The front of a sealed camera for sewers, with its lens and lamps looking out through it. Heights count forward from its back face, positions from the lens axis (across, up).

- Housing: front face 32 x 49 mm, corners 3.5, M2 threads at (±12.4, ±11.5), each only 0.9 mm from the opening to the gas space.
- Camera module: screwed on from behind with two M2 at (0, ±12.5), over a 1.6 mm lamp board. Its lens ends at height 1.8 and sees 120 degrees; a window must stay 0.7 clear of it.
- Windows, to be glued in: one of 16 x 2 for the lens, six of 6 x 2 for lamps at (0 and ±10, ±18.5).
- Gas at 0.5 bar inside, 3 m of water outside, grit and knocks.
- The camera must come apart for repair.
- Yearly need: 120.

Seals, windows and the module all locate on this plate, so it is milled from 6061, 6 mm thick, and anodised. Its front edge is bevelled by 1.3 mm.

The lens window goes in from behind against a lip, so the gas presses it home. The opening is 14 mm. A view of 120 degrees from the lens would be 14.5 mm wide at the front face and be clipped, so a shallow recess of 22 mm opens it out there. The lamp windows sit flush in the front, each over a 5.2 mm well.

A groove in the back, 0.75 mm deep, takes a 1 mm O-ring close to the edge and squeezes it by 25%. The screws lie inside that ring, so each has a small O-ring of its own under its sunk head. The gas pushes with about 68 N, 17 N on each screw.

The module's threads are blind, 3.1 mm deep, and open no leak.

The part in CadQuery (millimetres):

```python
"""Faceplate."""

from math import radians, tan
import cadquery as cq

SIDES = (1, -1)  # left, right
LEAD = 0.3  # lead-in of bores and shaft ends
PITCH = {1.6: 0.35, 2: 0.4, 2.5: 0.45, 3: 0.5, 4: 0.7, 5: 0.8, 6: 1}
CLEAR = {1.6: 1.8, 2: 2.2, 2.5: 2.7, 3: 3.3, 5: 5.3, 6: 6.4}
CAMERA_W = 32
CAMERA_H = 49
CAMERA_R = 3.5
FACE_T = 6
FACE_BEVEL = 1.3
FACE_GROOVE = (1.35, 0.75)
FACE_SEAL_INSET = 1.35
SCREW_GLAND = (3.2, 0.4)
LENS_D, LENS_RECESS, LENS_DEPTH, LENS_WINDOW = 14, 22, 1.5, (16, 2)
LED_WINDOW, LED_WELL, GLUE_PLAY = (6, 2), 5.2, 0.1
LEDS = [(k * 10, s * 18.5) for s in SIDES for k in (-1, 0, 1)]
FACE_SCREWS, FACE_SINK = [(s * 12.4, e * 11.5) for s in SIDES for e in SIDES], (4.2, 2.2)
MODULE_SCREW_R = 12.5


def spun(*points):
    return cq.Workplane("XZ").polyline(points).close().revolve(360, (0, 0), (0, 1))


def point_of(d):
    return d / 2 * tan(radians(20))


def seat(d, depth, lead=LEAD):
    """A flat-bottomed bore with a lead-in."""
    return spun((0, 0), (d / 2 + lead, 0), (d / 2, lead), (d / 2, depth), (0, depth))


def tap_drill(d, depth, pitch=None):
    """Diameter and depth of the hole under a blind thread."""
    pitch = pitch or PITCH[d]
    return d - pitch, depth + 1.6 * pitch


def tapped(d, depth, pitch=None):
    core, deep = tap_drill(d, depth, pitch)
    return spun((0, 0), (d / 2, 0), (d / 2, depth), (core / 2, depth), (core / 2, deep), (0, deep + point_of(core)))


THREAD = dict(module=3.1)  # depths


def face_block(height, inset=0):
    return (
        cq.Workplane("XY")
        .rect(CAMERA_W - 2 * inset, CAMERA_H - 2 * inset)
        .extrude(height)
        .edges("|Z")
        .fillet(CAMERA_R - inset)
    )


def groove(inset, width, depth):
    """The O-ring groove round the edge of an outline."""
    return face_block(depth, inset - width / 2).cut(face_block(depth, inset + width / 2))


recess = spun(
    (0, FACE_T),
    (LENS_RECESS / 2, FACE_T),
    (LENS_RECESS / 2 - LENS_DEPTH / 2, FACE_T - LENS_DEPTH / 2),
    (0, FACE_T - LENS_DEPTH / 2),
)

face = (
    face_block(FACE_T)
    .faces(">Z")
    .chamfer(FACE_BEVEL)
    .cut(recess)
    .copyWorkplane(cq.Workplane("XY", origin=(0, 0, FACE_T)))
    .hole(LENS_D)
    .pushPoints(LEDS)
    .cboreHole(LED_WELL, LED_WINDOW[0] + GLUE_PLAY, LED_WINDOW[1])
    .pushPoints(FACE_SCREWS)
    .cboreHole(CLEAR[2], FACE_SINK[0], FACE_SINK[1])
    .pushPoints(FACE_SCREWS)
    .hole(SCREW_GLAND[0], FACE_SINK[1] + SCREW_GLAND[1])
    .cut(groove(FACE_SEAL_INSET, *FACE_GROOVE))
    .cut(seat(LENS_WINDOW[0] + GLUE_PLAY, FACE_T - LENS_DEPTH))
)
for s in SIDES:
    face = face.cut(tapped(2, THREAD["module"]).translate((0, s * MODULE_SCREW_R, 0)))

result = face
```
